One bar has to move all twelve pistons of a pipette together. The pistons stand 9 mm apart in a straight row, with 2.8 mm shafts and heads 5 mm across and 1.3 mm thick. Take the plane under the heads as datum.

The heads are held down by three spring clips. Each is 32 mm long, grips a 1.6 mm flange above four heads and needs 0.8 mm between head and flange. Its fingers reach 8 mm in from that flange's front edge, with their middles over the pistons. On top of the flange it reaches 3 mm in, but only 0.6 mm over the middle 9 mm of its length. Pistons and clips go in from the front, and the pistons need slight sideways freedom to follow their bores.

A pushrod with an M3 stud, 5 mm long, screws in at the centre. Its shoulder sits 9.5 mm above the datum. At the ends of travel there is room from 2.5 mm below the datum to 10.6 mm above, 5.75 mm to front and back of the row, and 108 mm in length. Drag is about 0.3 N a piston. Steam at 121 °C; 10,000 a year.

Any bending shows as a volume error at the end pistons, so the bar is moulded in PPS-GF40, which is stiff and keeps its shape in steam.

The section is a channel open to the front. A 1.5 mm flange carries the heads, a 1.6 mm flange above takes the clips, and a 1.6 mm wall joins them at the back. The flanges are 2.1 mm apart: 1.3 mm for the head and 0.8 mm for the clip. Two ribs divide the channel into three pockets, one for each clip.

The back wall rises from 6.2 mm at the ends to 11 mm at the centre, where the bending is greatest.

Each piston sits in a 3.1 mm notch, 0.15 mm clear all round, that widens to the front for entry. A 7.2 mm boss, tied to the back wall, has a 4 mm hole for a brass M3 insert, since the thread must survive service. The core forms flanges and notches in one pull; a side pin forms the hole.

The part in FreeCAD (millimetres):

```python
"""Pushbar. z = 0 is its underside, 1.5 mm below the plane under the pistons' heads; its front faces -y."""

from math import radians, tan
import FreeCAD as App
import Part
from FreeCAD import Vector

DRAFT = 0.6
SLOPE = tan(radians(DRAFT))
CHANNELS, PITCH = 12, 9  # pitch 9 of a 96-well plate
CHANNEL_X = [(k - (CHANNELS - 1) / 2) * PITCH for k in range(CHANNELS)]
PUSHBAR_L, PUSHBAR_H, SEAT_T, ROOF_Z, ROOF_T = 106, 11, 1.5, 3.6, 1.6
PUSHBAR_FRONT, WEB_Y, PUSHBAR_BACK = -4.6, 3.9, 5.5
FINGERS = 4
STUD_D = 3
STUD_L = 5


def rectangle(x, y, z, length, height):
    """A wire of (x, z) at that y, centred on x and z."""
    x0, x1 = x - length / 2, x + length / 2
    z0, z1 = z - height / 2, z + height / 2
    return Part.makePolygon([Vector(x0, y, z0), Vector(x1, y, z0), Vector(x1, y, z1), Vector(x0, y, z1), Vector(x0, y, z0)])


def drafted(x, z, length, height, slope):
    """A block from the web to the front; its sides spread by the slope."""
    spread = 2 * (WEB_Y - PUSHBAR_FRONT) * slope
    back = rectangle(x, WEB_Y, z, length, height)
    front = rectangle(x, PUSHBAR_FRONT, z, length + spread, height + spread)
    return Part.makeLoft([back, front], True, True)


def arched(x, z, r, points, height):
    """A prism on z: a half circle about (x, 0), closed by a line through the points."""
    side = 1 if points[0][1] < 0 else -1
    start, end = Vector(x - r, 0, z), Vector(x + r, 0, z)
    arc = Part.Arc(start, Vector(x, side * r, z), end).toShape()
    line = Part.makePolygon([end] + [Vector(x + px, py, z) for px, py in points] + [start])
    return Part.Face(Part.Wire([arc] + line.Edges)).extrude(Vector(0, 0, height))


end, roof = PUSHBAR_L / 2, ROOF_Z + ROOF_T
outline = [(-end, 0), (end, 0), (end, roof + 1), (6, PUSHBAR_H), (-6, PUSHBAR_H), (-end, roof + 1), (-end, 0)]
web = Part.Face(Part.makePolygon([Vector(x, PUSHBAR_BACK, z) for x, z in outline]))
web = web.extrude(Vector(0, WEB_Y - PUSHBAR_BACK, 0))

# the pistons' heads lie between two flanges
flanges = drafted(0, roof / 2, PUSHBAR_L, roof, -SLOPE)
for k in (-1, 0, 1):
    flanges = flanges.cut(
        drafted(k * FINGERS * PITCH, (SEAT_T + ROOF_Z) / 2, FINGERS * PITCH - 1.4, ROOF_Z - SEAT_T - 2 * WEB_Y * SLOPE, SLOPE)
    )

boss = arched(0, roof - 0.3, 3.6, [(3.7, WEB_Y), (-3.7, WEB_Y)], PUSHBAR_H - roof + 0.3)
pushbar = web.fuse(flanges).fuse(boss).removeSplitter()

pushbar = pushbar.cut(Part.makeCylinder((STUD_D + 1) / 2, STUD_L + 1, Vector(0, 0, PUSHBAR_H - STUD_L - 1)))
for x in CHANNEL_X:
    pushbar = pushbar.cut(arched(x, 0, 1.55, [(1.75, -5), (-1.75, -5)], SEAT_T + 0.5))

result = pushbar.removeSplitter()
Part.show(result)
```
